In a balancing robot, the plate that carries the drive wheels and the deck that carries the body must lean as one piece. Six spacers join them.

- Gap between plate and deck: 20 mm, the same at all six places.
- The plate below is 6 mm thick. It has a 6.6 mm hole for M6 in a recess 10 mm across and 2 mm deep.
- The deck above is the same, but its recess is 10.4 mm across. Both recesses have a 0.3 mm chamfer at the mouth.
- Each spacer must stay fixed to the plate while the deck is off, and must lead the deck into place.
- Clamping force: 5 kN. The arm's peak moment adds 255 N of pull or push at the worst spacer.
- Twelve a year, indoors.

Stiffness and equal height matter here, so this is a plain turned piece of 6061 bar, 16 mm across, with 20 mm between its shoulders. All six get their second shoulder against one collet stop.

A 9.9 mm pilot at each end finds its recess, close in the plate and with 0.25 mm a side in the deck, so that six can enter at once. The pilots are 1.5 mm long in a 2 mm recess, so the shoulders seat and not the pilots. Both ends are alike, and it can't go in upside down.

An M6 thread runs right through. A fully threaded bolt from below pulls the spacer onto the plate and stands out at the top as a stud for the deck's nut, so the deck comes off alone.

The smallest shoulder contact is a ring from 11 to 15.4 mm, 91 mm²; 5,000 / 91 = 55 MPa, well below yield.

The model, in build123d:

```python
"""Deck spacer."""

import math
from collections import namedtuple
from build123d import *

Holes = namedtuple("Holes", "places d depth kind through sink step pitch")
PITCH = {2: 0.4, 2.5: 0.45, 3: 0.5, 4: 0.7, 5: 0.8, 6: 1, 8: 1.25}


def tapped(places, m, depth, through=False, pitch=0):
    return Holes(places, m, depth, "tap", through, 0, None, pitch or PITCH[m])


DOWEL_SLIDE = 0.8
SPACER_H = 20
POST_D = 16
SPACER_PILOT, SPACER_PILOT_L, SPACER_LEAD_IN = 9.9, 1.5, 0.5  # alike at both ends
DECK_SPACER = [(0, -SPACER_PILOT_L), (SPACER_PILOT / 2, -SPACER_PILOT_L, SPACER_LEAD_IN), (SPACER_PILOT / 2, 0), (POST_D / 2, 0, 0.3)]
DECK_SPACER += [(r, SPACER_H - z, *c) for r, z, *c in reversed(DECK_SPACER)]
SPACER_HOLE = tapped([Pos(0, 0, SPACER_H + SPACER_PILOT_L)], 6, SPACER_H + 2 * SPACER_PILOT_L, through=True)


def corners(profile):
    """A profile's points, with its chamfers drawn out."""
    points = []
    for k, (r, z, *edge) in enumerate(profile):
        for nr, nz, *_ in (profile[k - 1], profile[(k + 1) % len(profile)]) if edge else ():
            t = edge[0] / math.hypot(nr - r, nz - z)
            points.append((r + (nr - r) * t, z + (nz - z) * t))
        if not edge:
            points.append((r, z))
    return points


def turn(profile, mode=Mode.ADD):
    revolve(Face(Wire.make_polygon([(r, 0, z) for r, z in corners(profile)])), Axis.Z, mode=mode)


def drill(*callouts):
    for h in callouts:
        r, end = h.d / 2, -h.depth - 0.05 * h.through
        if h.kind == "slot":
            with BuildSketch(*[Plane(p) for p in h.places]) as slots:
                SlotCenterToCenter(DOWEL_SLIDE, h.d)
            extrude(slots.sketch, end, mode=Mode.SUBTRACT)
            continue
        mouth = [(h.sink / 2, 0.05), (h.sink / 2, 0), (r, r - h.sink / 2)] if h.sink else [(r, 0.05)]
        if h.step:
            mouth = [(h.step[0] / 2, 0.05), (h.step[0] / 2, -h.step[1]), (r, -h.step[1])]
        floor = [(r, end), (0, end)]
        if h.kind == "tap" and not h.through:
            floor = [(r, end), (r - h.pitch / 2, end), (r - h.pitch / 2, end - 2 * h.pitch), (0, end - 2 * h.pitch)]
        cutter = Solid.revolve(Face(Wire.make_polygon([(x, 0, z) for x, z in [(0, 0.05), *mouth, *floor]])), 360, Axis.Z)
        with Locations(*h.places):
            add(cutter, mode=Mode.SUBTRACT)


with BuildPart() as spacer:
    turn(DECK_SPACER)
    drill(SPACER_HOLE)
    chamfer(spacer.edges().filter_by(GeomType.CIRCLE).group_by(SortBy.RADIUS)[0], SPACER_LEAD_IN)

result = spacer.part
```
